- Seat for one end of a 20 kg circuit board in a gripper.
- Datum: a guide pin's axis, at the board's seat. x outwards along the gripper, z towards the board.
- Pin: 9.96 mm, through the block, with a shoulder at z = -27. Its tip, at z = 40, is tapered to 7 mm and enters a hole in the board, 13 mm wide at its mouth. The block is fixed to it and sinks by up to 4 mm on a spring.
- Board: its pad covers x -24 to 14, y ±60. It may arrive 5 mm off along x.
- Two 12 mm bolts at y = ±43, z = 25 come from outside and don't sink with the block. Withdrawn, their tips are at x = 15; closed, their collars reach x = 46.
- A switch, 24 x 8 x 8 with M3 screws 8 apart, looks at the board from its inner edge, and must not touch it. A lug under one of its screws earths the board through the block, against static.
- A second switch looks up at the underside at (27.5, -17) and needs metal there.
- Load: 98 N. 120 a year.

Seat, guides and switch mount must keep their places to each other, so they are milled in one block of 6061 and anodised. The seat and the switch's M3 threads are masked and stay bare, because the coat insulates and the board is earthed through them.

- The base is 68 x 120 x 27 mm, with a 10 mm bore for the pin. An M4 thread from the inner end takes a set screw against it.
- Two lugs rise 42 mm above the seat at the outer end. Their inner faces stand at x = 15, 1 mm from the board, and have a 4 mm slope at the top. Together that catches a board 5 mm off: where it meets the pin's tip, 2 mm down the slope, it is still 3 mm off, and the tip just finds the hole's mouth, (13 - 7) / 2 = 3 mm.
- The bolts pass through the lugs in slots 12.6 mm wide and 4 mm longer than wide, so the block can sink while the bolts stay. Nearly 11 mm of metal remains beside each slot.
- A step 9 mm deep at the inner edge lets the switch lie 1 mm below the seat.
- The outer lower edge has a 14 mm bevel, which begins beyond the second switch's spot.

The outline is milled first, then the lugs from above, then slots and bevel from the end.

The part in CadQuery (millimetres):

```python
"""Contact block. The brief's datum lies at (228, 0, 192) here; the axes point the same ways."""

import cadquery as cq

SIDES = (1, -1)
PITCH = {3: 0.5, 4: 0.7, 5: 0.8, 6: 1.0, 8: 1.25, 12: 1.75}
TAP_DRILL = {3: 2.5, 4: 3.3, 5: 4.2, 6: 5.0, 8: 6.8, 12: 10.2}
LEAD_IN = 0.5
SENSOR_SCREW = 4
BOLT_Y = 43
BOLT_Z = 217
BOLT_D = 12
BLOCK_X, BLOCK_Y, BLOCK_Z, BLOCK_CORNER, BLOCK_BEVEL = (205, 273), 60, (165, 192), 10, 14
LUG_X, LUG_TOP, BLOCK_STEP = 243, 234, (214, 183)
LUG_LEAD_IN = 4  # it leads the board's pad to the guide pin from 5 off
PIN_X = 228
PIN_NOSE = 10
GUIDE_TRAVEL, PIN_SCREW_Z = 4, 174
SENSOR_Y = 34  # the board switch looks 45 far, past the tips of the guide pins: it sees a board that lies on them too


def tap(body, plane, points, m, depth):
    """A blind thread, with its core hole 2.5 pitches deeper."""
    body = body.copyWorkplane(plane).pushPoints(points).hole(m, depth)
    return body.copyWorkplane(plane).pushPoints(points).hole(TAP_DRILL[m], depth + 2.5 * PITCH[m])


def upright(points):
    """A bar across the whole block, from its outline in x, z."""
    return cq.Workplane("XZ").polyline(points).close().extrude(BLOCK_Y, both=True)


SENSOR_AT = ((BLOCK_X[0] + BLOCK_STEP[0]) / 2, SENSOR_Y)

(inner, outer), (low, high), lug = BLOCK_X, BLOCK_Z, BLOCK_Y - BOLT_Y

half = [(inner, BLOCK_Y - BLOCK_CORNER), (inner + 2 * BLOCK_CORNER, BLOCK_Y), (outer, BLOCK_Y)]
contact = (
    cq.Workplane("XY", origin=(0, 0, low))
    .polyline(half + [(x, -y) for x, y in half[::-1]])
    .close()
    .extrude(high - low)
)
step = cq.Workplane("XY", origin=(inner, -BLOCK_Y, BLOCK_STEP[1])).box(
    BLOCK_STEP[0] - inner, 2 * BLOCK_Y, high - BLOCK_STEP[1], centered=False
)
lugs = (
    cq.Workplane("YZ", origin=(LUG_X, BOLT_Y, 0))
    .moveTo(0, (high + LUG_TOP) / 2)
    .rect(2 * lug, LUG_TOP - high)
    .moveTo(0, BOLT_Z + GUIDE_TRAVEL / 2)
    .slot2D(GUIDE_TRAVEL + BOLT_D + 0.6, BOLT_D + 0.6, 90)  # the bolt's slot leaves the block its travel
    .extrude(outer - LUG_X)
    .edges("|X and >Z")
    .fillet(lug - 3)
    .mirror("XZ", union=True)
)
contact = (
    contact.cut(step)
    .union(lugs)
    .cut(upright([(LUG_X, LUG_TOP - LUG_LEAD_IN), (LUG_X + LUG_LEAD_IN, LUG_TOP), (LUG_X, LUG_TOP)]))
    .cut(upright([(outer - BLOCK_BEVEL, low), (outer, low), (outer, low + BLOCK_BEVEL)]))
)
contact = (
    contact.faces("<Z")
    .workplane(origin=(PIN_X, 0, low))
    .cskHole(PIN_NOSE, PIN_NOSE + 2 * LEAD_IN, 90)
    .faces("<X")
    .workplane(origin=(inner, 0, PIN_SCREW_Z))
    .hole(4, PIN_X - inner)
)
contact = tap(
    contact,
    cq.Workplane("XY", origin=(0, 0, BLOCK_STEP[1])),
    [(SENSOR_AT[0], SENSOR_Y + s * SENSOR_SCREW) for s in SIDES],
    3,
    8,
)

result = contact
```
